An objective cell slides inside a binocular barrel with 0.02 mm of clearance a side. Left loose, it would make the image jump when the instrument is turned over. Design the part that keeps the cell against one side of its bore.

From the optical axis: the bore is 29.0 mm in diameter, and the cell 28.96 mm. The cell has a pocket in its outside, 11.8 mm long along the axis and 2.2 mm wide, with a flat floor 13.5 mm from the axis. The part sits there and travels with the cell, 3 mm back and forth on machined PC-ABS.

Cell and lens weigh under 20 g. A push of 1 to 2 N is right: well above the weight, and too little to be felt at the focus wheel. Nobody can reach it after assembly. Two per instrument make 100,000 a year.

There is just under 1 mm between pocket floor and bore, so a bent leaf fits where a coil would not. Its two tips stand on the floor, and its rounded back slides on the bore.

I use hard 301 stainless strip, 0.15 mm thick and 2 mm wide. As fitted it is 11.4 mm long and bent by 17 degrees, with an inside radius of 3 mm at the back so that it doesn't dig into the plastic. Across its width the strip is flat and the bore is round, so only its two long edges touch. Square edges would score the bore, so I buy the strip with its long edges rounded to a radius of at least 0.05 mm. Over that span its rate is 48 × 190,000 × 0.00055 / 11.4³ = 3.4 N/mm. It is bent about 10 degrees further than it sits, which makes it 0.46 mm higher when free and gives 1.6 N, eight times the cell's weight. The bending stress is about 600 MPa, which hard strip takes.

The strip is cropped to length and bent on a multi-slide, with no waste at the sides.

CAD program (FreeCAD, mm):

```python
"""Cell spring. A bent leaf: its tips stand in the cell's pocket, and its back slides on the barrel's bore.

Drawn as fitted, not as bent. X is the optical axis, from the binocular's eye end; the pocket's middle is at x = 70, toward +Y.
"""

from math import cos, radians, sin, sqrt
import FreeCAD as App
import Part
from FreeCAD import Vector

BORE_R = 14.5
LEAF_X = 70
LEAF_LEG = 5.3
LEAF_W = 2
LEAF_T = 0.15
LEAF_EDGE_R = 0.05  # at least: the long edges slide on the bore, and square ones would score it
LEAF_R = 3
LEAF_BEND = 17
LEAF_CENTRE = sqrt(BORE_R**2 - LEAF_W**2 / 4) - LEAF_R - LEAF_T

half = radians(LEAF_BEND / 2)
inner, outer = LEAF_R, LEAF_R + LEAF_T


def leaf_point(radius, leg, side):
    """A point on the leaf, from the bend's centre: leg is the distance past the bend, side is -1 or 1."""
    return Vector(
        side * (radius * sin(half) + leg * cos(half)),
        radius * cos(half) - leg * sin(half),
        0,
    )


outline = [
    Part.LineSegment(leaf_point(outer, LEAF_LEG, -1), leaf_point(outer, 0, -1)),
    Part.Arc(leaf_point(outer, 0, -1), Vector(0, outer, 0), leaf_point(outer, 0, 1)),
    Part.LineSegment(leaf_point(outer, 0, 1), leaf_point(outer, LEAF_LEG, 1)),
    Part.LineSegment(leaf_point(outer, LEAF_LEG, 1), leaf_point(inner, LEAF_LEG, 1)),
    Part.LineSegment(leaf_point(inner, LEAF_LEG, 1), leaf_point(inner, 0, 1)),
    Part.Arc(leaf_point(inner, 0, 1), Vector(0, inner, 0), leaf_point(inner, 0, -1)),
    Part.LineSegment(leaf_point(inner, 0, -1), leaf_point(inner, LEAF_LEG, -1)),
    Part.LineSegment(leaf_point(inner, LEAF_LEG, -1), leaf_point(outer, LEAF_LEG, -1)),
]
leaf = Part.Face(Part.Wire([g.toShape() for g in outline])).extrude(Vector(0, 0, LEAF_W))
leaf = leaf.translated(Vector(LEAF_X, LEAF_CENTRE, -LEAF_W / 2))

# the rounding runs on from the bend along both legs
bend_edges = [e for e in leaf.Edges if isinstance(e.Curve, Part.Circle)]
leaf = leaf.makeFillet(LEAF_EDGE_R, bend_edges)

result = leaf
Part.show(result)
```
